The fixed centre of a drone's outrunner motor must carry its stator and two 12 x 28 x 8 mm bearings, and pass 132 N of lift and 6.5 N m of peak torque into the mount below. Heights count from the mount's seat: a 34.1 mm locating hole lies below it with four M4 screws coming up on a 49 mm circle, the lower bearing starts at -1.8 mm and takes the lift, the upper ends at +36 mm and must slide on a 1.2 mm high wave spring, and the glued stator, of 34 mm bore, sits from +18 to +33 mm. The shaft turns at up to 3,100 rpm in damp, dusty air, and 60,000 bases are needed a year.

Everything here shares one axis, so the base is a hollow tower on a round foot. It is die cast in aluminium A380 close to shape, then turned where bearings, stator and mount sit.

Lift pushes the lower bearing upward, against a shoulder where the bore steps from 28 to 25.5 mm. Its seat is 27.99 mm for a press fit. The upper seat is 28.01 mm, so that bearing slides and the wave spring can take out play. The bearing centres are 29.8 mm apart.

The stator drops over a 34 mm spigot onto the edge of the 37 mm tower. That leaves 3 mm of wall round the upper bearing.

The foot is 60 mm across and 6 mm thick, which gives the M4 screws 6 mm of thread right through it. A 34 mm pilot under the foot centres the motor in its mount.

CAD program (OpenSCAD, mm):

```openscad
// Motor base. The mount's seat lies at z = 36 (DECK_TOP), and the motor's axis is z.

$fn = 96;
eps = 0.3;

DECK_TOP = 36;
BASE_Z = 34.2;
BASE_PILOT = 34;
BASE_D = 60;
BASE_TOP = 42;
BASE_BOLTS = 49;
TOWER_D = 37;
BEARING_D = 28;
BEARING_W = 8;
TOWER_BORE = 25.5;
TOWER_TOP = 72;
BEARING_SEATS = [BEARING_D - 0.01, BEARING_D + 0.01];  // C3 bearings: the lower is pressed in and takes the lift, the upper slides
WAVE_HIGH = 1.2;
STATOR_BORE = 34;
STATOR_Z = 54;
BASE_SCREW = 4;  // M4, tapped through the flange

seat = BEARING_SEATS[0] / 2;
slide = BEARING_SEATS[1] / 2;
bore = TOWER_BORE / 2;
low = BASE_Z + BEARING_W;
high = TOWER_TOP - BEARING_W - WAVE_HIGH;

flange = [
    [BASE_D / 2 - 0.2, BASE_TOP],
    [TOWER_D / 2 + 1.5, BASE_TOP],
    [TOWER_D / 2 + 0.3, BASE_TOP + 1.2],
    [TOWER_D / 2, STATOR_Z]
];

// A body of revolution from [radius, height] points.
module turned(profile) {
    rotate_extrude()
        polygon(profile);
}

module base_bores() {
    for (a = [45 : 90 : 315])
        rotate([0, 0, a])
            translate([BASE_BOLTS / 2, 0, DECK_TOP - eps])
                cylinder(d = BASE_SCREW, h = BASE_TOP - DECK_TOP + 2 * eps);
}

difference() {
    turned(concat(
        [
            [seat + 0.4, BASE_Z],
            [BASE_PILOT / 2 - 0.4, BASE_Z],
            [BASE_PILOT / 2, BASE_Z + 0.4],
            [BASE_PILOT / 2, DECK_TOP],
            [BASE_D / 2, DECK_TOP]
        ],
        flange,
        [
            [STATOR_BORE / 2, STATOR_Z],
            [STATOR_BORE / 2, TOWER_TOP - 0.5],
            [STATOR_BORE / 2 - 0.5, TOWER_TOP],
            [slide + 0.4, TOWER_TOP],
            [slide, TOWER_TOP - 0.4],
            [slide, high],
            [bore, high],
            [bore, low],
            [seat, low],
            [seat, BASE_Z + 0.4]
        ]
    ));
    base_bores();
}
```
